A round cleaning head, 538 mm in diameter, rolls under a ship's hull on casters, and this part carries the one that stands above the supporting boom. Heights are from the underside of the head's floor, radii from its axis: the M10 caster stem stands at 376 mm, its 75 mm wheel trails by 20 mm with the axle 82 mm up and swivels freely, and a welded tab offers two M6 bolts at 284 mm, 27 and 51 mm up, on a face 24 mm beside the radial line. Nothing may hang lower than 2 mm above that underside, since the boom passes below. The whole push of 970 N can land on this caster, in salt slurry; 300 a year.

The boom below rules out a tongue under the head's floor, so the shelf sits above it, 4 to 9 mm up. Its inner edge butts against the head's wall and takes the inward thrust, while the two bolts hold the bracket to the tab.

I fold it from 4.8 mm 304, which needs no paint. Salt slurry can still pit it, above all between web and tab, so it must be rinsed with fresh water after each day's work. A flat shelf 48 mm wide would not do: with the wheel trailing outward, 970 N × 127 mm would give 680 MPa at the head's wall, far above the yield of 304. One side is therefore folded up into a web, which also carries the bolt holes. The highest bending stress, about 120 MPa, then lies where the web becomes low, 43 mm inboard of the load.

The web is 71 mm tall at the wall and falls away in a curve toward the caster, because the wheel swings 58 mm round its stem. A low edge is left out to the tip as a stiffener.

The stem's hole is tapped M10 in the shelf, and a nut locks it.

CAD program (CadQuery, mm):

```python
"""Rear bracket. Stands over the boom; its shelf bears on the shroud's wall, just above the floor.
The origin lies on the head's axis, 4.76 mm below the underside of the head's floor; z points up toward the hull."""

import math
import cadquery as cq

T5 = 4.76
BEND_R = 5
SHROUD_R = 269
CASTER_R = 376
BRACKET_HALF = 24
TAB_BOLTS = [(16, 32), (16, 56)]
REAR_RISE = 9

TAB_ROOT = math.sqrt(SHROUD_R ** 2 - BRACKET_HALF ** 2)


def caster_bracket(wall, rise):
    """A shelf with one web folded up beside a tab on the shroud's wall; x points outward."""
    h, tip, low, high = BRACKET_HALF, CASTER_R + 22, 26, 80
    bracket = (
        cq.Workplane("YZ", origin=(wall, 0, 0))
        .polyline([(-h, rise), (h, rise), (h, rise + T5), (-h + T5, rise + T5), (-h + T5, high), (-h, high)])
        .close()
        .extrude(tip - wall)
        .edges("|X and <Y and <Z")
        .fillet(BEND_R + T5)
        .edges(cq.selectors.NearestToPointSelector(((wall + tip) / 2, -h + T5, rise + T5)))
        .fillet(BEND_R)
    )
    sweep_cut = (
        cq.Workplane("XZ")
        .moveTo(tip - 45, low)
        .lineTo(tip, low)
        .lineTo(tip, high)
        .lineTo(wall + 14, high)
        .radiusArc((tip - 45, low), -95)
        .close()
        .extrude(h)
    )
    return (
        bracket.cut(sweep_cut)
        .copyWorkplane(cq.Workplane("XY", origin=(0, 0, rise + T5)))
        .pushPoints([(CASTER_R, 0)])
        .hole(10, T5)
        .copyWorkplane(cq.Workplane("XZ", origin=(TAB_ROOT, -h, 0)))
        .pushPoints(TAB_BOLTS)
        .hole(6.6, T5)
    )


result = caster_bracket(SHROUD_R, REAR_RISE)
```
